Two handles turn this shaft, which drives a pinion behind a 60 mm frame plate and a cross shaft beyond it. Distances are from the plate's outer face, plus outward.

- Handle hub: 20 mm H7 bore from +38 to +91, clamped inward by an M5 screw whose tip reaches +54. The inner ends of the two handle rods stand in this bore from +69 outward, and the shaft must end short of them.
- Drum, the front bearing: 20 mm bore, −4 to +38. It must bear on the shaft at −4.
- Bush: 25 mm bore before pressing, −60 to −35. It closes by about 0.05 mm.
- Pinion: 20 mm bore, −100 to −62, stopped at −62.
- Cross shaft coupling: 20 mm bore, from −100 inward, with at least 30 mm of seat.
- Hub, drum, pinion and coupling each take a 6 × 6 × 22 key to DIN 6885 A, centred at +52, +17, −89 and −118. Hub and pinion must keep their angle to each other.
- Torque is up to 38 N·m, by hand. 500 a year.

The shaft has to pass 38 N·m through four keyed seats and stop two parts endwise. A thicker middle does the second job: the journal is 24.9 mm and the seats 19.99 mm, so its ends form shoulders at −4 for the drum and −62 for the pinion. The journal also leaves about 0.05 mm of play in the pressed bush.

At a keyseat 16.5 mm of depth remains. Taken as a round of that size, it sees 16 × 38,000 / (π × 16.5³) = 43 MPa, which plain C45 carries without hardening.

The front end stops at +66, about 3 mm short of the handle rods, so 28 mm lies in the hub and the M5 screw still gets 12 mm of thread. The inner end gives the coupling 36 mm. The whole is 202 mm long.

All four keyseats lie in one line. They are milled in one clamping, and that line fixes the hub's angle to the pinion. Their round ends hold the keys, and they are 0.03 mm narrow to grip them. The shaft is turned from each end on a centre, then ground on journal and seats.

The part in CadQuery (millimetres):

```python
"""Control shaft. Its inner end takes the coupling of the shear's cross shaft: 20 mm, key DIN 6885 A."""

import cadquery as cq
from math import radians, tan

SLIP = 0.01
JOURNAL_PLAY = 0.1  # pressing the bush in takes about half of it
EDGE, LEAD = 0.5, 1  # chamfers: broken edge, lead-in
PITCH = {5: 0.8, 6: 1, 8: 1.25, 10: 1.5, 12: 1.75}  # ISO metric coarse
CORE = {5: 4.2, 6: 5, 8: 6.8, 10: 8.5, 12: 10.2}
KEY_W = 6
KEY_L = 22
KEYSEAT = 3.5
KEY_TIGHT = 0.03
FRAME_T = 60
SPIGOT_DEPTH = 4
HUB_SEAT_L = 28
CENTRE_SCREW = 5
CENTRE_TAP = 14
DRUM_L = 42
JOURNAL_D, SEAT_D, STUB_L = 25, 20, 36
PINION_L = 38
PINION_GAP = 2
HUB_Z = DRUM_L - SPIGOT_DEPTH  # heights over the frame's outer face
DRUM_Z = HUB_Z - DRUM_L / 2
JOURNAL_Z = -FRAME_T - PINION_GAP
PINION_Z = JOURNAL_Z - PINION_L
SHAFT_FRONT, SHAFT_BACK = HUB_Z + HUB_SEAT_L, PINION_Z - STUB_L
KEY_Z = (HUB_Z + HUB_SEAT_L / 2, DRUM_Z, PINION_Z + KEY_L / 2, PINION_Z - STUB_L / 2)  # hub, drum, pinion, cross shaft coupling


def blind_hole(d, depth, core, core_depth):
    """A tapped or reamed hole under z = 0, with the drilled hole and its point beyond."""
    point = core / 2 / tan(radians(70))
    return (
        cq.Workplane("XZ")
        .polyline([(0, 0), (0, -core_depth - point), (core / 2, -core_depth),
                   (core / 2, -depth), (d / 2, -depth), (d / 2, 0)])
        .close()
        .revolve(360, (0, 0, 0), (0, 1, 0))
    )


def tapped_hole(d, depth):
    return blind_hole(d, depth, CORE[d], depth + 3 * PITCH[d])


# The centre holes in its ends are not drawn
seat, journal = SEAT_D - SLIP, JOURNAL_D - JOURNAL_PLAY
shaft = (
    cq.Workplane("XY", origin=(0, 0, SHAFT_BACK))
    .circle(seat / 2)
    .extrude(SHAFT_FRONT - SHAFT_BACK)
    .faces("<Z or >Z")
    .edges()
    .chamfer(LEAD)
)
shaft = shaft.union(
    cq.Workplane("XY", origin=(0, 0, JOURNAL_Z))
    .circle(journal / 2)
    .extrude(-SPIGOT_DEPTH - JOURNAL_Z)
    .faces("<Z or >Z")
    .edges()
    .chamfer(EDGE)
)
keyseats = (
    cq.Workplane("XZ", origin=(0, SEAT_D / 2 - KEYSEAT, 0))
    .pushPoints([(0, z) for z in KEY_Z])
    .slot2D(KEY_L, KEY_W - KEY_TIGHT, 90)
    .extrude(-KEY_W)
)
shaft = shaft.cut(keyseats)
shaft = shaft.cut(tapped_hole(CENTRE_SCREW, CENTRE_TAP).translate((0, 0, SHAFT_FRONT)))

result = shaft
```
